Needed: the top and bottom members of a welded end frame that carries the table of a mobile robot. Ten a year, two in each robot.

- The frame is 1,050 mm deep outside. Its two posts are 100 × 50 mm box section with a 3 mm wall, the 50 mm lying along the rail. Corners are closed and flush.
- The upper member carries table pillars at its middle and 330 mm to each side. Someone may lean on the middle one with 500 N.
- The lower member lies on a sill. Two M16 levelling feet come up through that sill, 400 mm each side of the middle. With the feet raised, their studs end 60 mm above the member's underside.
- One part number for both places is preferred.
- Painted, indoors.

I match the posts with 100 × 50 × 3 mm S235 tube, sawn to mitres so that the corners close without end caps. The outer face is 1,050 mm long and the inner one 950 mm.

Leaning on the middle pillar bends the tube over that 950 mm: 500 × 950 / 4 = 119 N m. With a section modulus of 14,400 mm³ this is 8 MPa, and the sag is about 0.1 mm, so the posts' section is ample.

The raised studs end 60 mm up and the rail is only 50 mm high. Both walls therefore need a hole: 18 mm, at 400 mm each side of the middle. The upper rail is the same piece turned over. It has no feet, but its spare holes miss the pillars at 330 mm, and one drilling jig does for both.

The model, in CadQuery:

```python
"""End rail."""

import cadquery as cq

CLEAR = {3: 3.4, 4: 4.5, 5: 5.5, 6: 6.6, 8: 9, 12: 14, 16: 18}
SAWN_EDGE_R = 0.2
DEPTH = 1050
TUBE_H = 50
TUBE_WALL = 3
END_W = 100
END_FEET = (-400, 400)


def tube(length, width, height, side_view, wall=TUBE_WALL):
    """Box section, sawn to its outline as seen along x; the ends are deburred by hand before welding."""
    bore = cq.Workplane("XY").box(width - 2 * wall, length, height - 2 * wall).edges("|Y").fillet(wall)
    sawn = cq.Workplane("YZ", origin=(-width, 0, 0)).polyline(side_view).close().extrude(2 * width)
    return (
        cq.Workplane("XY")
        .box(width, length, height)
        .edges("|Y")
        .fillet(2 * wall)
        .cut(bore)
        .intersect(sawn)
        .faces("<Y or >Y")
        .edges()
        .fillet(SAWN_EDGE_R)
    )


def mitred_tube(length, width, outside):
    """A side of a portal, along y; `outside` is the sign of its long face."""
    long, short, face = length / 2, length / 2 - TUBE_H, outside * TUBE_H / 2
    outline = [(-long, face), (long, face), (short, -face), (-short, -face)]
    return tube(length, width, TUBE_H, outline)


rail = (
    mitred_tube(DEPTH, END_W, -1)
    .faces(">Z")
    .workplane(origin=(0, 0, 0))
    .pushPoints([(0, y) for y in END_FEET])
    .hole(CLEAR[16])
)

result = rail
```
